Where a drone's cross tube meets its landing rail, a two-piece fitting joins them at right angles. Both are aluminium tubes, 25 mm outside with 2 mm walls, and their axes cross at one height. The rail runs through. The cross tube stops 14 mm from the rail's axis and has an upright 8.5 mm hole through both walls, 30 mm from that axis. When the aircraft lands hard the legs try to spread and pull the cross tube out of the fitting with an estimated 680 N. The fitting must go on after both tubes are in place, and come off again to change a bent leg. Upper and lower pieces should be identical. It sees mud, rain and -20 to 55 °C. There are two fittings on each aircraft, so 400 pieces a year.

Gripping a smooth tube with plastic would creep and slip, so the pull goes through a positive lock. Each half has an 8 mm peg that stands in the cross tube's hole, one from above and one from below. They share 680 N, so each shears with 340 N / 50 mm² = 7 MPa and presses on the 2 mm tube wall with 21 MPa. PA12 takes both.

The crossing half-shells, peg and screw pads would need a mould or several milling set-ups; at 400 a year I print them in nylon powder. The wall is 3 mm round both tubes. The shell reaches 22 mm each way along the rail and 46 mm along the cross tube, past the peg.

Four M3 screws join the halves through 12 mm pads, set close beside the tubes. Each half stops 0.5 mm short of the middle plane, so the pair closes on the tubes before it closes on itself.

The model, in build123d:

```python
"""Tee half. The rail runs along y, the cross tube comes from -x."""

from build123d import *

LEG_D = 25
TEE_SCREWS = [(19.5, 12), (19.5, -12), (-34, 19.5), (-34, -19.5)]
TEE_PEG_X, TEE_PEG_D, TEE_PEG_H = -30, 8, 4  # pegs in the tees lock the cross tube, which keeps the legs from spreading
SPLIT = 0.5  # half of the gap in a split clamp
CLEAR = {3: 3.4, 4: 4.5, 5: 5.5, 6: 6.6, 8: 8.5}


def outline(plane, *corners):
    """A face through corners (u, v) or (u, v, radius)."""
    face = Face(Wire.make_polygon([c[:2] for c in corners]))
    for u, v, radius in (c for c in corners if len(c) == 3):
        face = face.fillet_2d(radius, [face.vertices().sort_by_distance((u, v, 0))[0]])
    return plane * (face if face.normal_at().Z > 0 else -face)


def disc(plane, radius):
    return plane * Face(Wire.make_circle(radius))


def turned(*corners):
    """A solid of revolution about z through corners (r, z)."""
    return Solid.revolve(outline(Plane.XZ, *corners), 360, Axis.Z)


r, peg = LEG_D / 2, TEE_PEG_D / 2
with BuildPart() as tee:
    extrude(disc(Plane.XZ, r + 3), 22, both=True)
    extrude(disc(Plane.YZ, r + 3), -46)
    with BuildSketch():
        with Locations(*TEE_SCREWS):
            RectangleRounded(12, 12, 3.5)
    extrude(amount=SPLIT + 5)
    extrude(disc(Plane.XZ, r), 30, both=True, mode=Mode.SUBTRACT)
    extrude(disc(Plane.YZ.offset(-r - 1), r), -40, mode=Mode.SUBTRACT)
    with Locations((TEE_PEG_X, 0, r - TEE_PEG_H)):
        add(turned((0, 0), (peg - 0.5, 0), (peg, 0.5), (peg, TEE_PEG_H + 1), (0, TEE_PEG_H + 1)))
    with Locations(*TEE_SCREWS):
        Hole(CLEAR[3] / 2)
    split(bisect_by=Plane.XY.offset(SPLIT))

result = tee.part
```
